A spraying drone's battery hangs through the rear of its frame, between two guides. This part holds the guides and the rear legs under the frame; 1,200 are needed a year. Positions are (side, aft) in mm from the centre line, level with the foremost frame screws.

1. Frame joints above, M5: (±157,0), (±122,44.4), (±92,44.4).
2. The pack is 172 wide and 116 long, centred 138 aft, and is lowered straight through.
3. Battery guides below, M4 through bolts: ±97 at 62 and 114. They carry 150 N together.
4. Leg sockets below, M8: (±142.5,105), 245 N each on landing.
5. A spring bolt for the pack is screwed on from below, with M4 × 8 screws at (107,146.5) and (107,173.5).
6. A 6 mm dowel in each joint must be punched out from below at (±136.6,57.3).
7. Water must not harm it.

The pack takes up the middle, so this becomes a flat frame round an opening. I make the opening 176 × 118 mm: 2 mm of clearance at each side, where the guides steer the pack, and 1 mm at each end, where the plate's edge does.

Guides and legs both bolt to the side bars, which are 63 to 72 mm wide there, so the loads go forward to the frame joints without crossing the opening. In front of it a 51 mm bar ties the sides together. Behind it 11 mm is left, which only closes the frame.

6061 at 6.35 mm gives the spring bolt's M4 screws a thread in the plate, without nuts. Laser cutting suits the outline, the opening and the 9 mm leg holes at this volume. Holes smaller than the thickness are drilled in a jig, because a laser leaves them rough. A 5.5 mm hole under each dowel admits a 5 mm punch. The dowel sits 0.02 mm tight in 37 mm of aluminium and takes about 10 kN to start, which is 510 MPa in that punch. A 3.4 mm hole would admit only a 3 mm one, and that is too thin: it would bear 1,400 MPa. Anodising follows, against water and spray.

CAD program (FreeCAD, mm):

```python
"""Tail plate. x runs to the left from the centre line and y aft; the brief's foremost frame screws are at y = 125. The underside is at z = 0."""

import FreeCAD as App
import Part
from FreeCAD import Vector

LEFT, RIGHT = 1, -1  # the two sides
SIDES = (LEFT, RIGHT)
UP = Vector(0, 0, 1)
CLEAR = {3: 3.4, 4: 4.5, 5: 5.5, 6: 6.6, 8: 9}
ROOT_X, ROOT_Y = 167, 161  # where an arm's axis meets its hinge block, which is one of the frame joints
SWEEP = 41  # an arm's angle from the cross axis, in degrees
LATCH_Y = 36
ROLLER_X = -9
PLATE_BOLTS = [(-45, 8.4), (-75, 8.4), (-10, -36)]
CATCH_SCREW = 13.5
PACK_CATCH_AT = (107, 285)
PLATE_T = 6.35
TAIL_PLATE = [(138, 153), (146, 116), (166, 116), (166, 134), (150, 182), (160, 215), (160, 240), (102, 333)]
PACK, PACK_Y, PACK_PLAY = (172, 116), 263, 1  # the section of a plug-in 14S 22 Ah sprayer pack, which stands 237 high
BAY_X, BAY_Y = PACK[0] / 2 + 2 * PACK_PLAY, (PACK_Y - PACK[1] / 2 - PACK_PLAY, PACK_Y + PACK[1] / 2 + PACK_PLAY)
BAY_BOLTS = [(97, 187), (97, 239)]
LEG_PATH = [(183, 447), (142, 227)]  # the rear leg in plan, from its knee to its top
SOCKET_SHIFT = 3
CORNER_R = 5


def both(half):
    """A whole outline from its left half."""
    return [*half, *((-x, y) for x, y in reversed(half))]


def oblong(x0, x1, y0, y1):
    return [(x0, y0), (x1, y0), (x1, y1), (x0, y1)]


def prism(outline):
    corners = [Vector(x, y, 0) for x, y in outline]
    return Part.Face(Part.makePolygon(corners + corners[:1])).extrude(UP * PLATE_T)


def mirrored(points):
    return [(side * x, y) for side in SIDES for x, y in points]


ARM = App.Rotation(UP, SWEEP)  # an arm's axes in its hinge block's


def at_corner(side, x, y):
    return side * (ROOT_X + x), ROOT_Y + y


def socket_screw(side):
    knee, top = [Vector(side * x, y, 0) for x, y in LEG_PATH]
    screw = top + (knee - top).normalize() * SOCKET_SHIFT
    return screw.x, screw.y


def along_arm(x, y):
    """A point of an arm's axes, in its hinge block's."""
    point = ARM.multVec(Vector(x, y, 0))
    return point.x, point.y


def plate_holes():
    """The clearance holes and the tapped ones, each as (x, y, d)."""
    holes = [(*at_corner(side, x, y), CLEAR[5]) for side in SIDES for x, y in PLATE_BOLTS]
    holes += [(*socket_screw(side), CLEAR[8]) for side in SIDES]
    holes += [(*at_corner(side, *along_arm(ROLLER_X, LATCH_Y)), CLEAR[5]) for side in SIDES]  # for a 5 mm punch, to drive out a joint's dowel
    holes += [(*p, CLEAR[4]) for p in mirrored(BAY_BOLTS)]
    return holes, [(PACK_CATCH_AT[0], PACK_CATCH_AT[1] + k * CATCH_SCREW, 4) for k in (1, -1)]


def plate_blank():
    blank = prism(both(TAIL_PLATE)).cut(prism(oblong(-BAY_X, BAY_X, *BAY_Y)))
    uprights = [e for e in blank.Edges if e.BoundBox.ZLength > PLATE_T / 2]
    return blank.makeFillet(CORNER_R, uprights)


holes, taps = plate_holes()
part = plate_blank().cut([Part.makeCylinder(d / 2, PLATE_T, Vector(x, y, 0)) for x, y, d in holes + taps])

result = part
Part.show(result)
```
